Actuator leads run in a channel in the underside of a vacuum stage, which is bolted to a flat plate. They must be shut in, so that the plate cannot pinch them.

- Datum: centre of the base face; x, y in mm.
- Rebate for the cover: 7 wide, 0.95 deep, round ends. Centreline: (10.5, 43.2), (-33.6, 43.2), (-43.2, 33.6), (-43.2, -35.3), (-33.3, -45.2), (-19.8, -45.2).
- Side branches of the rebate, 4.2 long and also 7 wide, lead inward to four of the screws.
- M1.6 countersunk screws, heads 3 across, at (2.5, 39), (-21.5, 39), (-39, 21.5), (-39, -26.5) and (-19.8, -45.2). The tapped holes have countersunk mouths.
- Nothing may reach the base face, which is lapped.
- Vacuum, 80 °C bake.
- 50 a year.

Anything proud of the lapped base would tilt the whole stage, so the cover has to stay inside its rebate. Sheet of 0.8 mm in a 0.95 mm rebate stays 0.15 clear of the base face.

One strip follows the channel round both corners, with an ear for each of the four screws beside the run. It is 6.6 mm wide, 0.2 less than the rebate on each side, which absorbs the errors of a long bent outline.

The screw heads are as deep as the sheet allows and more: their cones reach about 0.2 mm through it into the countersunk mouths of the tapped holes. The holes are 2.4 mm, with 3.6 mm countersinks that bring the heads flush with the cover.

The frame is aluminium too, so 6061 expands with it in the bake. Laser cutting suits a flat outline like this; holes are then drilled and countersunk in a jig, and the edges tumbled.

The model, in CadQuery:

```python
"""Channel cover. x and y count from the centre of the stage's base face; z = 0 is the cover's outer face, 0.15 above the base face, and z points up into the stage."""

import math

import cadquery as cq

SIDE = 100
CX, CY = 2.5, -2.5  # the ears are placed from this point, which is off the centre of the base face
TAB_SINK = 3.6
CHANNEL_INSET = 6.8
RISER_X = -24
RISER_Y = -45.2
CHANNEL_AT = SIDE / 2 - CHANNEL_INSET
STACK_CHANNEL = [(10.5, CHANNEL_AT), (-33.6, CHANNEL_AT), (-CHANNEL_AT, 33.6), (-CHANNEL_AT, -35.3),
                 (-33.3, RISER_Y), (RISER_X, RISER_Y)]
LID_W = 6.6
LID_T = 0.8
LID_EAR = 4.2
LID_SCREW_U = 24
LID_HOLE = 2.4

BACK_EARS = [[(CX - u, CHANNEL_AT), (CX - u, CHANNEL_AT - LID_EAR)] for u in (0, LID_SCREW_U)]
LEFT_EARS = [[(-CHANNEL_AT, CY - u), (-CHANNEL_AT + LID_EAR, CY - u)] for u in (-LID_SCREW_U, LID_SCREW_U)]
LID_EARS = BACK_EARS + LEFT_EARS
LID_PATHS = [[*STACK_CHANNEL[:-1], (STACK_CHANNEL[-1][0] + LID_EAR, STACK_CHANNEL[-1][1])], *LID_EARS]
LID_SCREWS = [path[-1] for path in LID_PATHS]


def slot(a, b, width, height):
    dx, dy = b[0] - a[0], b[1] - a[1]
    return (
        cq.Workplane("XY")
        .center((a[0] + b[0]) / 2, (a[1] + b[1]) / 2)
        .slot2D(math.hypot(dx, dy) + width, width, math.degrees(math.atan2(dy, dx)))
        .extrude(height)
    )


lid = cq.Workplane("XY")
for path in LID_PATHS:
    for a, b in zip(path, path[1:]):
        lid = lid.union(slot(a, b, LID_W, LID_T))

# screws countersunk from below: "YX" looks down, with its axes swapped
result = (
    lid.copyWorkplane(cq.Workplane("YX"))
    .pushPoints([(y, x) for x, y in LID_SCREWS])
    .cskHole(LID_HOLE, TAB_SINK, 90)
)
```
